Three motor wires, each 2.1 mm thick, run along the top of a quadcopter's arm and need a cover against weather and propeller wash. Take x along the arm from the aircraft's centre and z = 0 at the arm's underside: the arm is 14 mm wide and 6 mm thick and flares from x = 130, a screw and nut at x = 43 stand up to z = 13.5, and the motor's lead sleeve begins at x = 140.5 with its rotor above z = 15. The cover stands at z = 0 on surfaces 19 mm wide, is reached by 2.2 mm screws from below at x = 72 and 120 (heads at z = -3, 5.2 mm holes in the arm), and enters a canopy opening 20.4 mm wide and 18.75 mm high, whose edge leans from about x = 39 at the foot to 34 at the top; 4,000 a year.

ASA stands sunlight, and at 4,000 a year the cover is moulded, with 1.2 mm walls. Most of the run needs little height: wires on a 6 mm arm reach about z = 8.3, so an 11 mm cover with its roof's underside at 9.8 clears them.

The nut at x = 43 needs more, so the root rises to a hump of 18.5 mm, which leaves 3.8 mm over the screw. The hump blends down between x = 50 and 72. Its root starts at x = 32, inside the canopy's opening, and the canopy holds it down with 0.25 mm of play.

Two 4.6 mm bosses pass through the arm's holes and stand at z = 0, where 9.5 mm screws bite 6.5 mm into them. The side walls stop at x = 132 below z = 6.5, to step over the arm's flare, and the roof runs on to 139. Both ends lean 3°, because the mould's halves shut on each other there.

CAD program (CadQuery, mm):

```python
"""Arm cover."""

import math
import cadquery as cq

DRAFT, FINE_DRAFT = 1, 0.6
SHUT_DRAFT = 3                          # of open ends and notches, beside which the mould's halves shut on each other
PILOT_MOUTH = 1.9                       # of the deep, tapered pilot holes
COVER_SCREWS = (72, 120)
COVER_W = 19
COVER_WALL, COVER_EDGE = 1.2, 2.2
COVER_ROOT, COVER_END, COVER_H = 32, 139, 11
HUMP_END, HUMP_FOOT, HUMP_H, HUMP_EDGE = 50, 72, 18.5, 5
COVER_NOTCH = (132, 6.5)                # where the side walls step over the arm's flare, and how high
COVER_BOSS_D = 4.6
cos, tan = (lambda a, f=f: f(math.radians(a)) for f in (math.cos, math.tan))


def both_sides(points):
    return [*points, *((-x, y) for x, y in reversed(points))]


def post(spots, diameter, length, draft=FINE_DRAFT):
    """Round posts that stand on the XY plane at the given spots; a negative draft widens."""
    far = diameter / 2 - length * tan(draft)
    cone = cq.Solid.makeCone(diameter / 2, far, length)
    return cq.Workplane("XY").pushPoints(spots).eachpoint(lambda loc: cone.moved(loc))


def prism(points, plane, reach):
    """A polygon drawn on a plane, run out to both sides of it."""
    return cq.Workplane(plane).polyline(points).close().extrude(reach, both=True)


def cover_section(x, height, edge, inset, low, width=COVER_W, draft=DRAFT):
    half = width / 2 - inset
    points = both_sides([(half - low * tan(draft), low), (half - height * tan(draft), height - inset)])
    section = cq.Wire.makePolygon([cq.Vector(x, y, z) for y, z in points], close=True)
    top = sorted(section.Vertices(), key=lambda v: v.Center().z)[-2:]
    return section.fillet2D(edge - inset, top)


def cover_body(inset=0.0, low=0.0, past=0.0):
    """The arm cover as a solid: a hump over the arm's screw, which blends down into a flat run."""
    ramp = []
    for k in range(7):
        fall = (1 - cos(30 * k)) / 2
        ramp.append((HUMP_END + (HUMP_FOOT - HUMP_END) * k / 6 - inset * 0.2, HUMP_H + (COVER_H - HUMP_H) * fall, HUMP_EDGE + (COVER_EDGE - HUMP_EDGE) * fall))
    hump, blend, run = (
        cq.Workplane(obj=cq.Solid.makeLoft([cover_section(*row, inset, low) for row in rows], len(rows) == 2))
        for rows in ([(COVER_ROOT - past, HUMP_H, HUMP_EDGE), ramp[0]], ramp, [ramp[-1], (COVER_END + past, COVER_H, COVER_EDGE)])
    )
    return hump.union(blend).union(run)


def cover_ends():
    """All that lies beyond the cover's root, and beyond its tip and the notch under it; these edges overhang."""
    (notch_x, notch_h), low, high, far = COVER_NOTCH, -1, 2 * HUMP_H, 20
    root, tip, notch = (COVER_ROOT, HUMP_H + 0.5, -1), (COVER_END, COVER_H + 0.5, 1), (notch_x, notch_h, 1)
    on = lambda x, top, way, z: (x + way * (z - top) * tan(SHUT_DRAFT), z)
    beyond_root = prism([(COVER_ROOT - far, low), on(*root, low), on(*root, high), (COVER_ROOT - far, high)], "XZ", 2 * COVER_W)
    beyond_tip = prism([on(*notch, low), (COVER_END + far, low), (COVER_END + far, high), on(*tip, high), on(*tip, notch_h), COVER_NOTCH], "XZ", 2 * COVER_W)
    return beyond_root.union(beyond_tip)


spots = [(r, 0) for r in COVER_SCREWS]
cover = (
    cover_body()
    .cut(cover_body(COVER_WALL, -1, 1))
    .union(post(spots, COVER_BOSS_D, COVER_H - COVER_WALL / 2, -FINE_DRAFT))
    .cut(post(spots, PILOT_MOUTH, COVER_H - COVER_WALL, DRAFT))
    .cut(cover_ends())
)

result = cover
```
